Needed: the link between a robot's tool flange and a motor spindle for carving stone.

- Robot flange: 186 mm across, centring recess 100 mm, a 12 mm pin and eleven M12 threads at 30° steps on a 160 mm circle.
- The spindle's axis crosses the flange's axis 205 mm out, at 45°, with the tool leaning to the pin's side.
- Spindle: 120 mm across, reaching 265 mm behind the crossing. Its own flange sits 100 mm in front of the crossing, with eight M8 on 140.
- Tool tip: 445 mm in front of the crossing; cutting force 830 N in any direction.
- A hose strut bolts to one side, 100 mm from the spindle's axis, with two M8 at 30 and 70 mm behind the crossing.
- Low mass, as it hangs at the end of the arm. Water and slurry. 60 a year.

Stiffness at low mass is the task. I choose heat-treated A356, sand-cast in a mould that parts through both axes, so both tubes draw cleanly.

A sleeve 172 mm across surrounds the spindle over 200 mm and widens to 188 at the front for its screws. Only the front 70 mm is bored to 120; behind that the cast room is 124 mm, so the spindle is centred where the cutting load enters.

A hollow neck, 128 mm outside and 88 inside, leads to an 18 mm foot. The cutter acts about 0.59 m from the neck's root: 830 x 0.59 = 490 N m, or 3 N/mm² on a section modulus of 160 cm³. The section is there for stiffness.

Ten screws hold the foot, not eleven. Opposite the pin the spindle's rear passes only about 20 mm above the foot, too low to insert an M12 screw with the spindle in place. Each of the ten has a hardened washer, 24 mm across: tightened to 40 kN, a bare hexagon head presses 540 N/mm² into A356 that yields near 200, and the washer brings that down to 130. The 35 mm screws still reach 14.5 mm into the flange. A pad on the sleeve's side takes the strut.

The part in CadQuery (millimetres):

```python
"""Spindle bracket."""

import math
import cadquery as cq

PITCH = {3: 0.5, 4: 0.7, 5: 0.8, 6: 1, 8: 1.25, 10: 1.5, 12: 1.75, 16: 2, 20: 2.5, 24: 3}
CLEARANCE = {3: 3.4, 4: 4.5, 5: 5.5, 6: 6.6, 8: 9, 10: 11, 12: 13.5, 16: 17.5, 20: 22, 24: 25}
DRILL_POINT = 140
STOCK = 3  # on the machined faces of castings
WIDE_PLAY = 0.12


def polar(r, angle):
    return r * math.cos(math.radians(angle)), r * math.sin(math.radians(angle))


def lathe(profile):
    """The solid about z with these corners (radius, height); a third number rounds its corner."""
    corner = [cq.Vector(p[0], p[1]) for p in profile]
    outline = cq.Workplane("XZ").moveTo(*profile[0])
    for k, p in enumerate(profile[1:], 1):
        if len(p) == 2:
            outline = outline.lineTo(*p)
            continue
        come, go = (corner[k] - corner[k - 1]).normalized(), (corner[k + 1] - corner[k]).normalized()
        back = p[2] * math.tan(come.getAngle(go) / 2)
        start, end = corner[k] - come * back, corner[k] + go * back
        outline = outline.lineTo(start.x, start.y).tangentArcPoint((end.x, end.y), relative=False)
    return outline.close().revolve(360, (0, 0, 0), (0, 1, 0)).val()


def drill(places, d, depth, thread=0):
    """Blind holes down from these places of a workplane. thread: its depth, in a hole drilled to depth."""
    core = (d - PITCH[d] if thread else d) / 2
    step = [(d / 2, -thread), (core, -thread)] if thread else []
    tip = core / math.tan(math.radians(DRILL_POINT / 2))
    tool = lathe([(0, 1), (d / 2, 1), *step, (core, -depth), (0, -depth - tip)])
    return places.eachpoint(lambda place: tool.moved(place), True)


def tapped(places, size, depth):
    return drill(places, size, depth + 3 * PITCH[size], depth)


BRACKET_OUT, BRACKET_ANGLE = 205, 45  # the spindle's axis crosses the flange's axis so far from the flange, at this angle
FLANGE_IN_BRACKET = cq.Location((0, 0, 0), (0, 1, 0), -BRACKET_ANGLE) * cq.Location((0, 0, -BRACKET_OUT))
FLANGE_PILOT = 100
SPINDLE_D = 120
SPINDLE_BACK = -265
SLEEVE_D, SLEEVE_RING, SLEEVE_BACK, SLEEVE_FRONT = 172, (188, 30), -100, 100
FOOT_D, FOOT_THICK, BRACKET_NECK = 186, 18, 128
FLANGE_PCD, FLANGE_ANGLES, FLANGE_PIN_SIZE = 160, range(30, 360, 30), (12, 24)

flange = cq.Workplane(cq.Plane(FLANGE_IN_BRACKET))  # z towards the spindle
mating_face = cq.Workplane(cq.Plane(FLANGE_IN_BRACKET * cq.Location((0, 0, 0), (1, 0, 0), 180)))
strut = cq.Workplane(cq.Plane((0, 100, 0), (1, 0, 0), (0, 1, 0)))  # carries the hose's end: z away from the spindle, y back along it

# the casting's skin
r, (ring, wide), front = SLEEVE_D / 2, SLEEVE_RING, SLEEVE_FRONT + STOCK
tube = lathe([
    (0, SLEEVE_BACK - 12), (r, SLEEVE_BACK + 2, 6), (r, front - wide - 3, 3),
    (ring / 2, front - wide, 3), (ring / 2, front, 5), (0, front),
])
neck = lathe([
    (0, -4 - STOCK), (FOOT_D / 2, -4 - STOCK), (FOOT_D / 2, FOOT_THICK + 2),
    (BRACKET_NECK / 2, FOOT_THICK + 7, 3), (BRACKET_NECK / 2 + 6, BRACKET_OUT), (0, BRACKET_OUT),
]).moved(FLANGE_IN_BRACKET)
pad = (
    strut.workplane(offset=-24)
    .center(0, 50)
    .placeSketch(cq.Sketch().rect(46, 80).vertices().fillet(10))
    .extrude(24, taper=2)
)
bracket = cq.Workplane(obj=tube).union(cq.Workplane(obj=neck)).union(pad)

# the room inside
r = SPINDLE_D / 2
bore = lathe([
    (0, SPINDLE_BACK - 30), (r + 2, SPINDLE_BACK - 30), (r + 2, SLEEVE_FRONT - 70),
    (r - STOCK, SLEEVE_FRONT - 60), (r - STOCK, SLEEVE_FRONT + 60), (0, SLEEVE_FRONT + 60),
])
neck_bore = flange.workplane(offset=-60).circle((BRACKET_NECK - 40) / 2).extrude(BRACKET_OUT - 10 + 60)
bracket = bracket.cut(cq.Workplane(obj=bore).union(neck_bore))

# machined faces and bores
bolt_seat = flange.workplane(offset=FOOT_THICK).circle(FOOT_D / 2 + 2).circle((BRACKET_NECK + 7) / 2).extrude(12)
front_face = cq.Workplane("XY", origin=(0, 0, SLEEVE_FRONT)).circle(SLEEVE_RING[0] / 2 + 5).extrude(STOCK + 1)
spindle_seat = cq.Workplane("XY", origin=(0, 0, SLEEVE_FRONT - 70)).circle(SPINDLE_D / 2).extrude(70)
pilot_face = mating_face.workplane(offset=4).circle(FOOT_D / 2 + 5).extrude(STOCK + 1)
pilot = mating_face.circle(FOOT_D / 2 + 5).circle((FLANGE_PILOT - WIDE_PLAY) / 2).extrude(4)
bracket = bracket.cut(bolt_seat).cut(front_face).cut(spindle_seat).cut(pilot_face).cut(pilot)

# holes
strut_screws = tapped(strut.pushPoints([(0, 30), (0, 70)]), 8, 16)
spindle_screws = tapped(cq.Workplane("XY", origin=(0, 0, SLEEVE_FRONT)).polarArray(70, 22.5, 360, 8), 8, 19)
bolt_holes = (
    flange.pushPoints([polar(FLANGE_PCD / 2, a) for a in FLANGE_ANGLES if a != 180])
    .circle(CLEARANCE[12] / 2)
    .extrude(FOOT_THICK)
)
pin_hole = drill(mating_face.pushPoints([(FLANGE_PCD / 2, 0)]), FLANGE_PIN_SIZE[0], FLANGE_PIN_SIZE[1] / 2 + 1)
bracket = bracket.cut(strut_screws).cut(spindle_screws).cut(bolt_holes).cut(pin_hole)

result = bracket
```
